With the cabinet door open, a 12 mm test finger must not reach the mains circuit boards. We need a removable guard over them, 3,000 a year.

Measure from the mounting plate's front face, with x and y from the cabinet's middle. The main board covers x ±63, y 0 to 96. Screw heads on a second board, held in polyamide pillars and not live, reach z 69. Live parts need 5.5 mm to earthed metal. The door's inside comes to about z 80.5, and a breaker begins below y -20.

Two 5 mm indicator lamps at (25, 51) and (25, 63) have to be seen, with their tips at about z 75. Three 6 mm² leads go down to the breaker and earth stud at x -51, 4 and 22, anywhere up to z 30. They stay connected when the guard comes off.

The plate, 174 wide with its top at y 108.5, offers M4 threads at (±80, 1). At (±80, 96) it has 4.5 mm holes over M4 weld nuts on the cabinet, and the screws there hold the plate too. The guard must be earthed through these points.

Removable, earthed and finger-proof points to a folded steel box: 1 mm DC01, laser cut from one blank, bent and powder coated.

It is 142 × 122 mm and 75 deep. The side walls stand 7 mm off the board's edges, more than the 5.5 mm needed. The front lies more than 5 mm behind the door, with the lamp tips in two 5.5 mm holes. The side walls turn out into 16 mm flanges that end flush with the plate. Their 5 mm holes meet all four threads, and toothed washers at the lower two cut through the paint for earthing.

The lower wall has three slots, 10 wide and 38 deep, open towards the plate. The guard therefore lifts straight off over connected leads. A 10 mm slot already stops the finger, and there is room for rubber edging to protect the insulation. The upper and lower walls end 0.2 mm short of the plate, so that the flanges seat first.

The part in CadQuery (millimetres):

```python
"""Cover. The origin is the middle of the front's outer face, at (0, 47.5, 75) in the brief's measure; z points to the door."""

import cadquery as cq

T, BEND_R, SEAM, RELIEF = 1, 1, 0.2, 2.5
LAMP_X = 25
LAMP_Y = 57
LAMP_PITCH = 12
LAMP_HOLE = 5.5
PLATE = (174, 215)
PLATE_R = 3
PLATE_Y = 1
SCREW_XS, SCREW_INSET = (-80, 80), 12.5
UPPER_SCREWS = [(x, PLATE_Y + PLATE[1] / 2 - SCREW_INSET) for x in SCREW_XS]
RAIL_Y = -59
STUD = (-51, RAIL_Y)
COVER, COVER_DEPTH, COVER_Y = (142, 122), 75, 47.5
COVER_SCREWS = [(x, PLATE_Y) for x in SCREW_XS]
FLANGE_HOLE = 5
LEAD_SLOT = 10
LEAD_SLOT_DEPTH = 38
BREAKER_X = 13
POLE = 18
POLE_XS = (BREAKER_X - POLE / 2, BREAKER_X + POLE / 2)
LEAD_Y = -27
LEAD_PADS = {"N": (POLE_XS[0], LEAD_Y), "L": (POLE_XS[1], LEAD_Y), "PE": (STUD[0], LEAD_Y)}

w, h = COVER
outer_r = BEND_R + T

face = cq.Workplane("XY").box(
    w - 2 * RELIEF, h - 2 * RELIEF, T, centered=(True, True, False)
).translate((0, 0, -T))

# side walls, each with a flange folded outwards at its foot
x = w / 2
sides = (
    cq.Workplane("XZ")
    .moveTo(x - RELIEF, 0)
    .lineTo(x - outer_r, 0)
    .tangentArcPoint((x, -outer_r), relative=False)
    .lineTo(x, -COVER_DEPTH + outer_r)
    .tangentArcPoint((x + BEND_R, -COVER_DEPTH + T), relative=False)
    .lineTo(PLATE[0] / 2, -COVER_DEPTH + T)
    .lineTo(PLATE[0] / 2, -COVER_DEPTH)
    .lineTo(x + BEND_R, -COVER_DEPTH)
    .tangentArcPoint((x - T, -COVER_DEPTH + outer_r), relative=False)
    .lineTo(x - T, -outer_r)
    .tangentArcPoint((x - outer_r, -T), relative=False)
    .lineTo(x - RELIEF, -T)
    .close()
    .extrude(h / 2, both=True)
    .edges("|Z")
    .edges(">X")
    .fillet(PLATE_R)
    .mirror("YZ", union=True)
)

# end walls, between the side walls
y = h / 2
ends = (
    cq.Workplane("YZ")
    .moveTo(y - RELIEF, 0)
    .lineTo(y - outer_r, 0)
    .tangentArcPoint((y, -outer_r), relative=False)
    .lineTo(y, SEAM - COVER_DEPTH)
    .lineTo(y - T, SEAM - COVER_DEPTH)
    .lineTo(y - T, -outer_r)
    .tangentArcPoint((y - outer_r, -T), relative=False)
    .lineTo(y - RELIEF, -T)
    .close()
    .extrude(w / 2 - T - SEAM, both=True)
    .mirror("XZ", union=True)
)

# corner reliefs
reliefs = (
    cq.Workplane("XY")
    .rarray(w, h, 2, 2)
    .rect(2 * RELIEF, 2 * RELIEF)
    .extrude(RELIEF, both=True)
)

lead_slots = (
    cq.Workplane("XZ", origin=(0, -h / 2, 0))
    .pushPoints([(px, -COVER_DEPTH) for px, _ in LEAD_PADS.values()])
    .slot2D(2 * LEAD_SLOT_DEPTH, LEAD_SLOT, 90)
    .extrude(-T)
)

cover = (
    face.union(sides)
    .union(ends)
    .cut(reliefs)
    .copyWorkplane(cq.Workplane("XY"))
    .pushPoints([(LAMP_X, LAMP_Y - COVER_Y + s * LAMP_PITCH / 2) for s in (-1, 1)])
    .hole(LAMP_HOLE)
    .copyWorkplane(cq.Workplane("XY"))
    .pushPoints([(px, py - COVER_Y) for px, py in COVER_SCREWS + UPPER_SCREWS])
    .hole(FLANGE_HOLE)
    .cut(lead_slots)
)

result = cover
```
